This upright wall divides the drive bay of a driverless stacker from the ballast and battery in front of it; it stands between side plates 840 mm apart and takes part of 16 kN from a drive deck that joins its rear face 375 to 400 mm above the floor. The chassis's own floor plate, 60 to 80 mm up, is welded to the foot of its front face, and the lower edges of the two are level. With x from the truck's centre line and z from the floor, it carries a power panel (M8 at x −385 and 155, z 455 and 865), a 35 kg pump unit with M10 threads (x 240 and 330, z 720 and 770), a sensor tower (M12 at x ±160, z 915 and 975) and an 80 mm fan (x −335, z 942). It must pass two M20 ballast rods (x ±215, z 320), a battery loom that needs a way 46 mm wide (x −240, z 914) and floor-level looms 100 wide up to z 140 at x ±300, while other leads cross above z 1005; 150 are needed a year.

The wall is mostly a carrier for other units, so it is one flat S355 plate, 840 × 940 × 15 mm, with every opening but the fan's four M4 holes laser-cut in one setting. At 15 mm it can be tapped directly. The tower's M12 screws get 1.25 diameters of thread, and no nuts are needed in the ballast bay.

The pump's holes are plain, Ø11, because its threads are in the unit. Its screws go in from the battery side before the battery is fitted. The ballast rods pass through Ø22 holes.

The floor-level ways are notches, open at the lower edge, 100 mm wide with R20 upper corners. The battery loom has a Ø56 hole, which leaves room for a grommet. The plate ends at z 1000, just under the leads that cross it. Its plain side edges are welded to the side plates, and the deck is welded to its rear face.

CAD program (build123d, mm):

```python
"""Bulkhead, laid flat: x from the truck's centre line, y up from the floor (the brief's z), z from the front face toward the drive bay."""

import math
from build123d import *

Z = Vector(0, 0, 1)
SIDES = (1, -1)
CLEAR, BODY, WALL = 60, 430, 10  # ground clearance, half width, side plates
INSIDE = BODY - WALL
FLOOR_T = 20
FLOOR_TOP = CLEAR + FLOOR_T
BULKHEAD_T = 15
BULKHEAD_TOP = 1000
TUNNEL_X, TUNNEL_W, TUNNEL_H = 300, 100, 60  # ways for hoses and looms under the ballast
TIE_X, TIE_Z = 215, (320, 620)
BATTERY_LEAD, BATTERY_LEAD_HOLE = (-240, 914), 56
FAN = (-335, 942)
FAN_SCREWS = 71.5
SHELF_SCREWS = [(x, z) for x in (-160, 160) for z in (915, 975)]
PUMP, PUMP_Z, PUMP_SCREWS = (285, 430), 745, (90, 50)
CLEARANCE = {3: 3.4, 4: 4.5, 5: 5.5, 6: 6.6, 8: 9, 10: 11, 12: 13.5, 16: 17.5, 20: 22}


def sin(degrees):
    return math.sin(math.radians(degrees))


def tan(degrees):
    return math.tan(math.radians(degrees))


def rounded_path(points, closed=False):
    """Lines through points (x, y) or (x, y, corner radius)."""
    spots, corners = [Vector(*p[:2]) for p in points], []
    for k, p in enumerate(points):
        here = spots[k]
        if len(p) < 3 or not p[2]:
            corners.append((here, None, here))
            continue
        back, on = (spots[k - 1] - here).normalized(), (spots[(k + 1) % len(spots)] - here).normalized()
        half = back.get_angle(on) / 2
        corners.append((here + back * (p[2] / tan(half)), here + (back + on).normalized() * (p[2] / sin(half) - p[2]), here + on * (p[2] / tan(half))))
    edges = []
    for k, (start, middle, end) in enumerate(corners):
        if middle is not None:
            edges.append(Edge.make_three_point_arc(start, middle, end))
        following = corners[(k + 1) % len(corners)][0]
        if (closed or k < len(corners) - 1) and (following - end).length > 1e-6:
            edges.append(Edge.make_line(end, following))
    return Wire(edges)


def outline(points, plane=Plane.XY):
    """A sketch on the plane through points (x, y) or (x, y, corner radius)."""
    area = sum(a[0] * b[1] - b[0] * a[1] for a, b in zip(points, [*points[1:], points[0]]))
    return plane * Face(rounded_path(points if area > 0 else points[::-1], closed=True))


def rectangle(x0, x1, y0, y1, r=0, plane=Plane.XY):
    return outline([(x0, y0, r), (x1, y0, r), (x1, y1, r), (x0, y1, r)], plane)


def grid(dx, dy, x=0, y=0):
    return [(x + a * dx / 2, y + b * dy / 2) for a in SIDES for b in SIDES]


def block(x0, x1, y0, y1, z0, z1, r=0, mode=Mode.ADD):
    extrude(rectangle(x0, x1, y0, y1, r, Plane.XY.offset(z0)), z1 - z0, mode=mode)


def bore(spots, way, d, depth):
    add([Solid.make_cylinder(d / 2, depth, Plane(origin=tuple(at), z_dir=tuple(way))) for at in spots], mode=Mode.SUBTRACT)


def holes(spots, d, t=60):
    """Holes through a plate that lies on XY."""
    bore([(x, y, -1) for x, y in spots], Z, d, t + 2)


def window(x0, x1, y0, y1, r=0, t=60):
    """An opening through a plate that lies on XY."""
    block(x0, x1, y0, y1, -1, t + 1, r, Mode.SUBTRACT)


PANEL_SCREWS = grid(540, 410, -115, 660)


def tunnels(t):
    for side in SIDES:
        window(side * TUNNEL_X - TUNNEL_W / 2, side * TUNNEL_X + TUNNEL_W / 2, FLOOR_TOP - 45, FLOOR_TOP + TUNNEL_H, 20, t)


with BuildPart() as wall:
    block(-INSIDE, INSIDE, CLEAR, BULKHEAD_TOP, 0, BULKHEAD_T)
    tunnels(BULKHEAD_T)
    holes([(side * TIE_X, TIE_Z[0]) for side in SIDES], CLEARANCE[20])
    holes([FAN], 60)
    holes([BATTERY_LEAD], BATTERY_LEAD_HOLE)
    holes(grid(FAN_SCREWS, FAN_SCREWS, *FAN), 4)
    holes(PANEL_SCREWS, 8)
    holes(SHELF_SCREWS, 12)
    holes(grid(*PUMP_SCREWS, PUMP[0], PUMP_Z), CLEARANCE[10])

result = wall.part
```
